Take the motor's mounting face as zero: this part joins the motor shaft of a magnetic stirrer to the steel yoke that carries its magnets, and sets their height. The shaft is 5 mm across, 4.5 mm over a flat that starts 4 mm up, and ends 16 mm up; the yoke is 2 mm thick with an 8 mm hole, and its underside must sit 15.5 mm up, because the magnets pass only 1.5 mm below a fixed plate. The motor's centring boss, 16 mm across, reaches 2 mm up. The joint carries 19 mN m at up to 1,500 rpm and a light upward pull, and the yoke must never work loose; the shaft joint must come apart for service. Quantity: 8,000 a year.

Height matters most here, so I let the shaft set it. The bore is blind, 10.5 mm deep, and its floor rests on the shaft's end. The shoulder under the yoke then lies at 16 − 0.5 = 15.5 mm without any gauge.

The body is 14 mm across and 10 mm long, which keeps it 3.5 mm above the motor's centring boss. An M4 set screw at mid-length bears on the flat. The flat lies 2 mm off the axis, so 19 mN m is only about 10 N there, and the screw also resists the upward pull.

The yoke sits on an 8 mm spigot, knurled to carry torque, whose end is staked over to a head 9.5 mm wide and 0.6 mm high. Staking needs a metal that flows without cracking, so I turn it from C260 brass and not from a leaded free-cutting grade.

The model, in CadQuery:

```python
"""Hub. The origin is on its axis at the shoulder under the yoke, 15.5 mm above the motor's mounting face, with z up.
PLATE_Z, MOTOR_Z and YOKE_Z are heights above the bench that the stirrer stands on."""

import cadquery as cq

PLATE_Z = 80
PLATE_T = 3
CHAMFER = 0.4
AIR_GAP = 1.5
MAGNET_H = 6
YOKE = (67, 24, 2)
HUB_D, HUB_L, SET_SCREW = 14, 10, 4
SPIGOT_D, STAKE_D, STAKE_H = 8, 9.5, 0.6
MOTOR_Z = 52
SHAFT_D = 5
SHAFT_L = 16
YOKE_Z = PLATE_Z - PLATE_T - AIR_GAP - MAGNET_H - YOKE[2]
STAKE_STOCK = round(STAKE_H * (STAKE_D / SPIGOT_D) ** 2, 2)
HUB_BORE_L = MOTOR_Z + SHAFT_L - (YOKE_Z - HUB_L)
staked = True

hub = cq.Workplane("XY").circle(HUB_D / 2).extrude(-HUB_L).faces("|Z").edges().chamfer(CHAMFER)
spigot = cq.Workplane("XY").circle(SPIGOT_D / 2).extrude(YOKE[2] + (0 if staked else STAKE_STOCK))
hub = hub.union(spigot)
if staked:
    hub = hub.union(cq.Workplane("XY", origin=(0, 0, YOKE[2])).circle(STAKE_D / 2).extrude(STAKE_H))

# the bore's floor rests on the shaft's end and sets the air gap
bore = cq.Workplane("XY", origin=(0, 0, -HUB_L)).circle(SHAFT_D / 2).extrude(HUB_BORE_L)
hub = hub.cut(bore).faces("<Z").edges(cq.selectors.RadiusNthSelector(0)).chamfer(CHAMFER)

set_screw = cq.Workplane("YZ", origin=(0, 0, -HUB_L / 2)).circle(SET_SCREW / 2).extrude(HUB_D)
result = hub.cut(set_screw)
```
